Each main arm joint has a magnetic encoder at the end of its shaft. Design the cover that protects it and also holds the sensor.

Datum: the outer face of the joint's bearing cap, on the shaft's axis. The face is 80 mm across, with four M3 threads on a 72 mm circle at 0, 90, 180 and 270°. A ring magnet, 24 mm across, turns with the shaft and stands 3 mm out of the face; a screw head in its middle stands out 3.3 mm. The sensor is a disc 40 mm across and 4 mm thick. It is glued in, centred, 4.5 mm from the magnet. Its 2.5 mm cable leaves sideways at 0°.

The cover carries no joint load, but it gets knocked against rubble. Two a year.

The sensor works by magnetism, so its housing mustn't be steel. With two a year and no joint load, nylon printed from powder is the plain choice: cup, flange and ribs come out in one piece without tools.

The cup is 44 mm across inside, which leaves 2 mm round the sensor for centring and glue. Its roof is 11.5 mm above the face. A 4 mm sensor glued against it ends at 7.5 mm, 4.5 mm from the magnet.

Because it will be knocked, the wall is 4 mm thick and the roof 2.5 mm. A flange 4.5 mm thick covers the whole 80 mm face and takes the four M3 screws. Twenty-four low ribs stand round the cup. The cable leaves through a 5 mm hole at the sensor's own height, just above the head of the screw at 0°. Left open, the hole has a gap of 1.25 mm all round the 2.5 mm cable, which lets grit and water in to the sensor. So once the sensor is glued in, fill the hole round the cable with neutral-cure silicone. That is too soft to keep a tug off the sensor, so also tie the cable to the same arm link that the cover sits on: a 200 mm cable tie goes round the link's 50 mm neck, just beyond the neck's screws. Leave the cable a little slack between the cover and the tie, so that a tug ends at the tie. The model doesn't have this tie yet.

The part in CadQuery (millimetres):

```python
"""Encoder cover. A ribbed cup over the joint's output encoder."""

import cadquery as cq

CLEARANCE = {2.5: 2.9, 3: 3.4, 4: 4.5, 5: 5.5, 6: 6.6, 8: 9.0}
HEAD_R = 39
CAP_PCD = 72
ENCODER_COVER_H, COVER_RIM, ENCODER_WIRE_H = 14, 4.5, 8.8

cover = (
    cq.Workplane("XZ")
    .polyline([
        (22, 0),
        (HEAD_R + 1, 0),
        (HEAD_R + 1, COVER_RIM),
        (26, COVER_RIM),
        (26, ENCODER_COVER_H - 1),
        (25, ENCODER_COVER_H),
        (0, ENCODER_COVER_H),
        (0, ENCODER_COVER_H - 2.5),
        (22, ENCODER_COVER_H - 2.5),
    ])
    .close()
    .revolve(360, (0, 0, 0), (0, 1, 0))
)

ribs = (
    cq.Workplane("XY", origin=(0, 0, COVER_RIM))
    .polarArray(26, 7.5, 360, 24)
    .rect(1.6, 2.4)
    .extrude(ENCODER_COVER_H - COVER_RIM - 1.5)
)

cover_screws = (
    cq.Workplane("XY")
    .polarArray(CAP_PCD / 2, 0, 360, 4)
    .circle(CLEARANCE[3] / 2)
    .extrude(COVER_RIM)
)

# filled round the cable with silicone
wire_hole = cq.Workplane("YZ", origin=(27, 0, ENCODER_WIRE_H)).circle(5 / 2).extrude(-6)

result = cover.union(ribs).cut(cover_screws).cut(wire_hole)
```
